- Turned by hand to lock a television's tilt, without tools.
- It drives an M6 x 20 hexagon screw, head 10 mm across flats and 4 mm high. The two must never come apart or slip.
- Datum: the washer, 12 mm in diameter, that the knob presses on. The fixed thread starts 5 mm beyond it and ends 10 mm beyond.
- Tightening torque: 1.5 N m, which clamps with about 1,250 N.
- Room: the screen's back is 33 mm from the screw's axis; guide bushes 14 mm across stand 36 mm from it.
- Dark, indoors, pleasant to grip.
- 20,000 a year.

Fingers must give 1.5 N m, so the grip is 24 mm across with six lobes, which take about 60 N on either side. Fingers still fit between the knob and its neighbours.

I mould it in PA6-GF30 round the screw's head. The hexagon passes the torque and the plastic encloses the head, so nothing can slip or work loose. The head sits 5.5 mm above the pressing face, which leaves 14.5 mm of thread standing out: through the whole nut, with 4.5 mm to spare.

A neck, 13 mm in diameter and 4 mm high, covers the washer and holds the lobes away from the sheet. Each lobe has a 2.6 mm core from the outer face, to keep the walls even. The lobes' sides have 1 degree of draft, and the mould parts where neck and lobes meet. A 7 mm eye in the outer face reaches the screw's head.

The model, in CadQuery:

```python
"""Tilt knob. Six cored lobes, moulded over the head of a hexagon bolt."""

import math

import cadquery as cq

KNOB_D, KNOB_H, KNOB_LOBES, KNOB_FLUTE_R, KNOB_EYE_D = 24, 12, 6, 4.5, 7
KNOB_NECK_D, KNOB_NECK_H, KNOB_CORE_D, KNOB_CORE_R, STUD_Z = 13, 4, 2.6, 9, 5.5


def hexagon(af, high):
    return cq.Workplane("XY").polygon(6, af / math.cos(math.radians(30))).extrude(high)


def make_knob_stud():
    shank = cq.Workplane("XY", origin=(0, 0, -20)).circle(3).extrude(20)
    return hexagon(10, 4).union(shank)


# drawn with a flute on +x, then turned to bring a lobe there
star = (
    cq.Sketch()
    .circle(KNOB_D / 2)
    .parray(KNOB_D / 2 + 2, 0, 360, KNOB_LOBES)
    .circle(KNOB_FLUTE_R, mode="s")
    .reset()
    .vertices()
    .fillet(1.5)
    .reset()
)
knob = (
    cq.Workplane("XY", origin=(0, 0, KNOB_NECK_H))
    .placeSketch(star)
    .extrude(KNOB_H - KNOB_NECK_H, taper=1)
    .rotate((0, 0, 0), (0, 0, 1), 30)
    .faces(">Z")
    .edges()
    .fillet(0.6)
)

neck = cq.Solid.makeCone(KNOB_NECK_D / 2, KNOB_NECK_D / 2 + 0.2, KNOB_NECK_H)
knob = knob.union(cq.Workplane(obj=neck))

eye = (
    cq.Workplane("XY", origin=(0, 0, STUD_Z))
    .circle(KNOB_EYE_D / 2)
    .extrude(KNOB_H - STUD_Z)
)
knob = knob.cut(eye)

# cores have 1 degree of draft, narrowing downwards
core_h = KNOB_H - (KNOB_NECK_H + 2)
core = cq.Solid.makeCone(
    KNOB_CORE_D / 2 - core_h * math.tan(math.radians(1)), KNOB_CORE_D / 2, core_h
)
cores = (
    cq.Workplane("XY", origin=(0, 0, KNOB_NECK_H + 2))
    .polarArray(KNOB_CORE_R, 0, 360, KNOB_LOBES)
    .eachpoint(lambda loc: core.moved(loc))
)
knob = knob.cut(cores)

result = knob.cut(make_knob_stud().translate((0, 0, STUD_Z)))
```
